- Emergency stop and power button of a drone: seen at once, and slapped hard in a panic.
- Datum: top of the deck pad, on the button's axis, z up, mm.
- Cover above: 16.5 hole, underside at z 6.4, surrounding bezel up to z 8.5. The button must stay below the bezel.
- Switch below: plunger at z −4.1, closes after 0.4, bottoms at 1.5 and mustn't be driven there.
- Deck: 6 hole for access to the switch; a fixed ring, 15.4 bore and about 18 outside, ends at z 4.05. Under a hard slap the deck sinks up to 0.5, until its struts land on the screws of the switch's board.
- Return spring: 12.6 outside, 0.8 wire, 9.5 free length, stands on the pad inside the ring.
- 5,000 a year.

The force of a slap must go into the deck, not the switch. A 19 mm flange, 1.2 mm thick, does both jobs: its top rests under the cover and its underside meets the fixed ring after 1.1 mm. The stem starts 0.4 mm above the plunger, so it presses it 0.7 mm, past the closing point and well short of the end. In a hard slap the deck's 0.5 mm comes on top: the plunger then goes in up to 1.2 mm, still 0.3 mm short of its end.

Amber polycarbonate is tough and coloured through. The piece is injection moulded, parted under the flange. The crown is 16 mm across, 0.25 mm clear of the cover's hole all round, slightly domed, and ends 0.3 mm below the bezel.

The hollow is 13.4 mm wide at its mouth, so it takes the spring round the stem, and roof and skirt stay between 1 and 1.4 mm. The stem is 2.6 mm at its foot and thickens upward for release; it has ample room in the 6 mm hole.

CAD program (CadQuery, mm):

```python
"""Button. Here z counts from the ground under the drone; the brief's datum, the top of the deck pad, lies at z 102.6."""

import math
import cadquery as cq

COVER_WALL = 1.4
CROSS_TOP = 110.5
BUTTON_D = 16
BUTTON_TOP = CROSS_TOP + 0.3
BUTTON_GAP = 0.4
DRIVE_Z = 80.7
DRIVE_T = 1.6
STANDOFF = 10
FLIGHT_Z = DRIVE_Z + DRIVE_T + STANDOFF
FLIGHT_T = 1.2
SWITCH_H = 5


def post(d, z0, z1, draft):
    """A round post or pin, d across at z0, that narrows toward z1 by its draft."""
    height = z1 - z0
    top_radius = d / 2 - height * math.tan(math.radians(draft))
    return cq.Workplane(obj=cq.Solid.makeCone(d / 2, top_radius, height, cq.Vector(0, 0, z0)))


def dome(top, radius, reach, low):
    """A round block whose top is a cap of that radius."""
    rim, half = ((r, top - radius + math.sqrt(radius ** 2 - r * r)) for r in (reach, reach / 2))
    return (
        cq.Workplane("XZ")
        .moveTo(0, top)
        .threePointArc(half, rim)
        .lineTo(reach, low)
        .lineTo(0, low)
        .close()
        .revolve(360, (0, 0, 0), (0, 1, 0))
    )


BUTTON_FLANGE = CROSS_TOP - COVER_WALL - 0.15  # its top, under the cover
BUTTON_LOW, BUTTON_FLANGE_D = BUTTON_FLANGE - 1.2, BUTTON_D + 3
BUTTON_FOOT, BUTTON_ROOF = FLIGHT_Z + FLIGHT_T + SWITCH_H + BUTTON_GAP, BUTTON_TOP - 1.4

flange = (
    cq.Workplane("XY", origin=(0, 0, BUTTON_LOW))
    .circle(BUTTON_FLANGE_D / 2)
    .extrude(BUTTON_FLANGE - BUTTON_LOW)
)

button = (
    dome(BUTTON_TOP, 70, BUTTON_D / 2, BUTTON_LOW)
    .union(flange)
    .cut(post(BUTTON_D - 2.6, BUTTON_LOW, BUTTON_ROOF, draft=2))
    .union(post(2.6, BUTTON_FOOT, CROSS_TOP, draft=-1))
)

result = button
```
